- Keeps a free-turning roller from sliding off the end of a level pipe. A telescope tube is laid on the roller for loading.
- Datum: middle of the pipe.
- Pipe: aluminium, 48.3 mm outside, ending at 330 mm.
- Roller: its end bush, 86 mm across with a 48.7 mm bore, ends at 291 mm and must turn freely.
- The tube, 500 mm across, lies crosswise near the pipe's middle. If it strays outward along the roller's 88.9 mm surface, it must not touch the collar.
- Load: up to 200 N along the pipe, when the tube is pushed sideways.
- It must come off with a hand tool, to change the roller, and nothing may snag sleeves or leads.
- Outdoors.
- Two a year, one at each end.

The collar has to grip the pipe, come off again and stay below the roller. PVC stands the weather, does not mark the tube and turns quickly from bar, which is all that two pieces a year call for.

It is 84 mm across, 2.4 mm lower than the roller's surface all round, so a tube lying on that surface does not meet it. That also leaves a wall of nearly 18 mm, deep enough for a 16 mm long M8 set screw to vanish in its thread. So deep a thread also makes up for the soft plastic.

A length of 38 mm fills the pipe's free end: with 0.5 mm of play at the roller, the collar ends 0.5 mm short of the pipe. The 48.5 mm bore slides on by hand. The outer edge has a 6 mm chamfer, so nothing catches on it. Whether one screw holds 200 N on the smooth pipe is to be tested.

The model, in CadQuery:

```python
"""End collar. Its origin is the centre of the face next to the roller, 291.5 mm from the middle of the pipe; z runs outward along the pipe."""

import cadquery as cq

CROSS_PIPE_D = 48.3
END_COLLAR_D = 84
END_COLLAR_L = 38
CEMENT = 0.2

bore = CROSS_PIPE_D + CEMENT
collar = (
    cq.Workplane("XY")
    .circle(END_COLLAR_D / 2)
    .circle(bore / 2)
    .extrude(END_COLLAR_L)
    .faces("<Z").edges().chamfer(1)
    .faces(">Z").edges(cq.selectors.RadiusNthSelector(0)).chamfer(1)
    .faces(">Z").edges(cq.selectors.RadiusNthSelector(-1)).chamfer(6)
)
screw_hole = (
    cq.Workplane("YZ", origin=(0, 0, END_COLLAR_L / 2))
    .circle(8 / 2)
    .extrude(END_COLLAR_D)
)

result = collar.cut(screw_hole)
```
